Inner half of a toy robot's wheel gearbox. Datum: the wheel axle, at the motor's mounting face; u level, v up, w outward, in mm.

- Motor: can 20.1 x 15.1 x 25, upright, on the inner side at (25.3, 13.1); boss 6.1. A rib of the robot's cover, 0.25 mm behind the can, keeps it in.
- Output shaft: 7 mm journal at the origin, 125 rpm; briefly 95 N sideways.
- Three fixed steel pins, 2 x 14: (−1.1, 12.7), (6.0, 21.1), (16.9, 20.2). Their gears' undersides: w = 8.0, 5.2, 2.4.
- A lid closes the outer side from w = 1.6. Its 2.2 mm screws: (13.8, 4), (−10.6, 21.4); its seats on their bosses: w = 10.0.
- Chassis bosses end at v = −3, with 2.6 mm screws at u = ±11.3, w = −3.9.
- Eight 1 mm wires, stacked 9 mm deep, pass the inner side at (−5.4, 19) and (5, 27), clear of a crank and of its rod, which lies from w = −12.8 inward.
- A clutch, 15.6 mm across, turns about the axle on the inner side, from w = −0.3 to −7.6.
- The unit also serves the other side, turned half round.
- 120,000 a year, two per robot.

One moulding sets every centre distance at this end of the pins and shaft, so here the gears' mesh doesn't depend on assembly. It is ABS, with a 1.6 mm plate as its base.

Outward stand three pin bosses of 4.2 mm, each ending 0.1 mm below its gear, and two screw bosses that reach the lid's seats. A 10 mm bush lengthens the shaft's bore to 2.3 mm. At 95 N on a 7 mm journal that is about 7 MPa with the chamfer taken off, which ABS bears for a short pull.

Inward, a 15 mm sleeve holds the motor by its flats, so it can't turn. Its wall thins from 1.6 to 1.3 mm as the draft asks.

The feet have open slots and sit evenly about the axle, so the same part screws down on either side of the robot. Two barbed wire clips, 9.8 mm high, hold the wires off the crank.

All of this pulls straight along the axle, except the clips' 0.2 mm barbs. The steel between a clip's ribs must ride out with the part until the ribs stand free; then they can spread, and the barbs spring off it. The mould needs no slides.

CAD program (CadQuery, mm):

```python
"""Gear case. x and y are the brief's u and v; z counts from the robot's middle, so w = z - 22.6."""

from math import cos, radians, sin, tan
import cadquery as cq

WALL = 1.6
DRAFT = 1.0  # on shells
RIB_DRAFT = 0.6  # on ribs, bosses and bores
LEAD_IN = 0.3  # chamfer on what is put into or onto something
BARB = 0.2
CLIP_GAP, CLIP_RIB, CLIP_L = 1.1, 1.3, 3  # clips that wires are pressed into
LARGE_CLEAR = 2.9
SMALL_PILOT, SMALL_BOSS = 1.76, 4.4
PIN_D = 2
SEAT_PLAY = 0.06
MODULE, PINION_TEETH, GEAR_TEETH, OUTPUT_TEETH = 0.5, 12, 32, 39
GEAR_STEP = 2.8
TRAIN_ANGLES = (95, 50, -5, -40)  # from the axle to each pin in turn, and on to the motor
CASE_Z = 22.6
CASE_SEAM = CASE_Z + WALL
GEAR_Z = CASE_SEAM + 0.8
CASE = [(-15, -5), (-6, -12), (4.5, -12), (32, 7.5), (32, 18.5), (24, 31.3), (-2, 31.3), (-15, 25)]
CASE_SCREWS, CASE_JOINT_Z = [(13.8, 4), (-10.6, 21.4)], 32.6
CASE_CLIPS, CASE_CLIP_H = [((-5.4, 19), 50), ((5, 27), 20)], 9.8  # place and slant; they lead harness and motor wires, all 1 mm, past the crank and rod
PIN_BOSS_D = 4.2
FOOT_U, FOOT_Z, FOOT_V, FOOT_T = 11.3, 18.7, -3, 2  # slotted feet that are screwed to the chassis
JOURNAL_D = 7
JOURNAL_PLAY = 0.2
BUSH_D = 10
MOTOR_D = 20.1
MOTOR_FLATS = 15.1
MOTOR_BOSS = 6.1
SLEEVE_L = 15


def prism(centre, width, depth, start, end, draft=RIB_DRAFT):
    """A rectangle at start, drawn along z to end; it widens on the way by the draft."""
    more = 2 * abs(end - start) * tan(radians(draft))
    return (
        cq.Workplane("XY", origin=(*centre, start))
        .rect(width, depth)
        .workplane(offset=end - start)
        .rect(width + more, depth + more)
        .loft(ruled=True)
    )


def peg(centre, d, start, end, draft=RIB_DRAFT):
    """A round boss, pin or bore that is d across at start and widens toward end by the draft."""
    length = abs(end - start)
    cone = cq.Solid.makeCone(
        d / 2,
        d / 2 + length * tan(radians(draft)),
        length,
        cq.Vector(*centre, start),
        cq.Vector(0, 0, end - start),
    )
    return cq.Workplane(obj=cone)


def polar(r, angle, about=(0, 0)):
    return about[0] + r * cos(radians(angle)), about[1] + r * sin(radians(angle))


def wire_clip(high):
    """Two ribs that stand on z = 0; wires that run along x are pressed in between their barbs."""
    gap, back = CLIP_GAP / 2, CLIP_GAP / 2 + CLIP_RIB
    rib = [(gap, -0.2), (gap + 0.08, high - 1), (gap + 0.08 - BARB, high - 0.6), (gap + 0.3, high), (back - 0.1, high), (back, -0.2)]
    ends = prism((0, 0), CLIP_L, 6, high + 1, -1)
    return (
        cq.Workplane("YZ")
        .polyline(rib)
        .close()
        .extrude(CLIP_L, both=True)
        .mirror("XZ", union=True)
        .intersect(ends)
    )


def gear_train():
    """Centres of the output gear, the three compound gears and the pinion."""
    places, teeth = [(0, 0)], OUTPUT_TEETH
    for angle in TRAIN_ANGLES:
        places.append(polar(MODULE * (teeth + PINION_TEETH) / 2, angle, places[-1]))
        teeth = GEAR_TEETH
    return places


TRAIN = gear_train()
GEAR_PINS = [(centre, GEAR_Z + (2 - k) * GEAR_STEP) for k, centre in enumerate(TRAIN[1:4])]  # each with the underside of its gear
MOTOR_AT = TRAIN[4]


def motor_outline(by, start, end, draft):
    """A round with two flats, along z."""
    d, flats = MOTOR_D + 2 * by, MOTOR_FLATS + 2 * by
    return peg(MOTOR_AT, d, start, end, draft).intersect(prism(MOTOR_AT, flats, 2 * d, start, end, draft))


outline = cq.Sketch().polygon([*CASE, CASE[0]]).vertices().fillet(5)
case = cq.Workplane("XY", origin=(0, 0, CASE_SEAM)).placeSketch(outline).extrude(-WALL, taper=DRAFT)
case = case.union(motor_outline(1.7, CASE_SEAM, CASE_Z - SLEEVE_L, -RIB_DRAFT))
case = case.cut(motor_outline(0.05, CASE_Z, CASE_Z - SLEEVE_L - 1, RIB_DRAFT))

for centre, under in GEAR_PINS:
    case = case.union(peg(centre, PIN_BOSS_D, under - 0.1, CASE_SEAM))
case = case.union(peg((0, 0), BUSH_D, GEAR_Z - 0.1, CASE_SEAM))

for at, slant in CASE_CLIPS:
    clip = (
        wire_clip(CASE_CLIP_H)
        .rotate((0, 0, 0), (1, 0, 0), 180)
        .rotate((0, 0, 0), (0, 0, 1), slant)
        .translate((*at, CASE_Z))
    )
    case = case.union(clip)

for at in CASE_SCREWS:
    case = case.union(peg(at, SMALL_BOSS, CASE_JOINT_Z, CASE_SEAM))

for u in (-FOOT_U, FOOT_U):
    middle = (u, FOOT_V + FOOT_T / 2)
    case = case.union(prism(middle, 6.6, FOOT_T, FOOT_Z, CASE_Z))
    case = case.union(prism(middle, 6.6, FOOT_T, FOOT_Z, FOOT_Z - 2.8, -RIB_DRAFT))
    hole = cq.Workplane("XZ", origin=(u, FOOT_V - 1, FOOT_Z)).circle(LARGE_CLEAR / 2).extrude(-4)
    slot = prism((u, FOOT_V + 1), LARGE_CLEAR, 4, FOOT_Z, FOOT_Z - 4, 3)
    case = case.cut(hole).cut(slot)

for centre, under in GEAR_PINS:
    case = case.cut(peg(centre, PIN_D + SEAT_PLAY, CASE_Z + 0.9, under))
for at in CASE_SCREWS:
    case = case.cut(peg(at, SMALL_PILOT + 0.06, CASE_JOINT_Z, CASE_SEAM, -RIB_DRAFT))

journal = cq.Workplane("XY", origin=(0, 0, CASE_Z)).circle((JOURNAL_D + JOURNAL_PLAY) / 2).extrude(GEAR_Z - CASE_Z)
motor_boss = cq.Workplane("XY", origin=(*MOTOR_AT, CASE_Z - 1)).circle((MOTOR_BOSS + 0.1) / 2).extrude(GEAR_Z - CASE_Z + 1)
case = case.cut(journal).cut(motor_boss)

# centres of the flat faces that the bush, sleeve and pin seats open into
mouths = [(0, 0, GEAR_Z - 0.1), (*MOTOR_AT, CASE_Z - SLEEVE_L), *[(*centre, under - 0.1) for centre, under in GEAR_PINS]]
rims = [
    edge
    for at in mouths
    for edge in case.faces(cq.selectors.NearestToPointSelector(at)).val().innerWires()[0].Edges()
]
result = case.newObject(rims).chamfer(LEAD_IN)
```
